The sheet column around a lift has one free lower corner on each side. Design the link that ties this corner to the lift's frame. Datum: the machine's middle plane.

- On the frame, a post 16 mm in diameter has an M6 thread in its top, 117 mm from the datum.
- On the column, a lug has an M6 thread at 140 mm, its top level with the post.
- Both are welded parts, and each thread may lie 2 mm nearer or farther than stated.
- A hand push on the column loads the link with 300 N along the line between the threads.
- A moving carriage passes at 101 mm, and the column's wall is at 153. A switch bracket stands 18 mm to one side of the threads' line.
- Fitted from above; 300 a year.

Two level threads call for a flat link, and the scatter calls for slots. I laser-cut it from 4 mm S235, 43 x 20 mm, with no bend.

Both slots are 6.6 mm wide and let their screw move 2 mm each way, so the link takes up the full error at both ends. The load runs along the slots, so friction has to hold it: an M6 screw at about 6 kN and a coefficient of 0.12 gives 720 N against 300.

The ends lie at 107 and 150 mm from the middle plane, 6 mm clear of the carriage and 3 mm clear of the wall. The 20 mm width leaves 6.7 mm of steel beside each slot and stays 8 mm from the switch bracket.

The part in build123d (millimetres):

```python
"""Side strap."""

from functools import cache
from build123d import *

FLAT = 4
CLEAR = {3: 3.4, 4: 4.5, 5: 5.5, 6: 6.6, 8: 9, 10: 11, 12: 13}  # ISO 273 medium, but fine for M12
PLAY = 4  # the length of a slot that takes up the scatter of welding
STRAP_W = 20
STRAP_Y = (117, 140)
X, Y, Z = Vector(1, 0, 0), Vector(0, 1, 0), Vector(0, 0, 1)
CUT = Mode.SUBTRACT


def frame(at, up=Z, along=None):
    """A place whose z points along up."""
    return Plane(Vector(at), x_dir=along or (Y if abs(up.X) > 0.5 else X), z_dir=up).location


def about(size):
    return (-size / 2, size / 2)


def slots(points, way, along, d, length, depth):
    """Long holes; length is between their centres."""
    with BuildSketch(*[Plane(frame(p, way, along)) for p in points]) as sketch:
        SlotCenterToCenter(length, d)
    extrude(sketch.sketch, amount=depth, dir=way, mode=CUT)


@cache
def make_side_strap():
    """Ties the free corner of a column side to a post on the lift's frame. The origin is midway between the threads, 128.5 from the machine's middle plane; y runs along their line."""
    with BuildPart() as p:
        with BuildSketch():
            RectangleRounded(STRAP_W, STRAP_Y[1] - STRAP_Y[0] + STRAP_W, 4)
        extrude(amount=FLAT)
        slots([(0, y) for y in about(STRAP_Y[1] - STRAP_Y[0])], Z, Y, CLEAR[6], PLAY, FLAT)
    return p.part


result = make_side_strap()
```
